A coolant pump has seven sheet-metal impellers with six blades each. Design the blade; we need 336,000 a year.

Origin: shaft axis, at the shroud's inner face, z toward the back plate. Seen from the back plate, with x to the right and y up, the impeller turns anticlockwise at 3,500 rpm.

- Back plate: 64 mm across, 1 mm thick, inner face at z 5. It has 1.2 mm locating holes at (13.3, 25.2) and (−1.0, 20.3).
- Shroud: 64 mm across, 0.6 mm thick, with a 1.2 mm hole at (13.3, 25.2) only. It is flat from 17 mm radius outward.

Both plates are stainless 304 and are held together by the blades alone. The drive is sized for 2.5 N m, so one blade passes on 0.06 N m. The liquid is coolant with fines, at 5 to 60 °C.

At this quantity a blade must come fully formed from a press. It is stainless 304 sheet, 0.5 mm thick, cut and curved in one progressive die.

The curve is a single arc of 25 mm inside radius over 58°, with 1.5 mm straight at each end. It runs from about 17 mm radius, where the shroud becomes flat, almost to the 32 mm rim. The outer end trails the rotation and meets the rim at about 29° to the tangent. The liquid then leaves slower than the rim turns, and less speed is left to be turned into pressure afterwards.

The blade is 5 mm high and so sets the gap between the plates. Two tabs enter the back plate and one the shroud, each ending flush for a laser weld. They are 1 mm wide, 1.12 mm across the corners, and fit the 1.2 mm holes.

The load is small: 0.06 N m at 24 mm radius is 2.5 N, or 2.5 MPa of shear in the back plate's two tabs.

The model, in build123d:

```python
"""Impeller vane.

The origin is not the shaft axis but the outer end of the arc, on its convex face: x runs along the vane
toward the eye, y toward the arc's centre. In the brief's axes it lies at (18.4, 25.1), with x turned
170 degrees anticlockwise. z is the brief's.
"""

from math import degrees
from build123d import *

PLATE_T = 1
SHROUD_T = 0.6
VANE_T = 0.5
VANE_LEAD = 1.5
TAB_W = 1
TAB_AT = (0.2, 0.8)
BLADE = (14, 25, 80, 58, 5)


def outline(points):
    """A face through corners (u, v) or (u, v, radius)."""
    with BuildSketch() as face:
        Polygon(*[p[:2] for p in points], align=None)
        for u, v, radius in [p for p in points if len(p) == 3]:
            fillet(face.vertices().sort_by_distance((u, v, 0))[0], radius)
    return face.sketch


BLADE_TABS = [(TAB_AT[0], -SHROUD_T, BLADE[4] + PLATE_T), (TAB_AT[1], 0, BLADE[4] + PLATE_T)]


def curved_vane(centre, radius, start, angle, height, tabs):
    axis, tab_angle = Axis((0, radius + VANE_T, 0), (0, 0, 1)), degrees(TAB_W / (radius + VANE_T / 2))
    with BuildPart() as vane:
        with BuildSketch(Plane.YZ):
            Rectangle(VANE_T, height, align=Align.MIN)
        revolve(axis=axis, revolution_arc=angle)
        extrude(vane.faces().sort_by(SortBy.AREA)[:2], amount=VANE_LEAD)
        for share, low, high in tabs:
            section = Plane.YZ * outline([(0, low), (VANE_T, low), (VANE_T, high), (0, high)])
            revolve(section.rotate(axis, share * angle - tab_angle / 2).faces(), axis, tab_angle)
    return vane.part


result = curved_vane(*BLADE, BLADE_TABS)
```
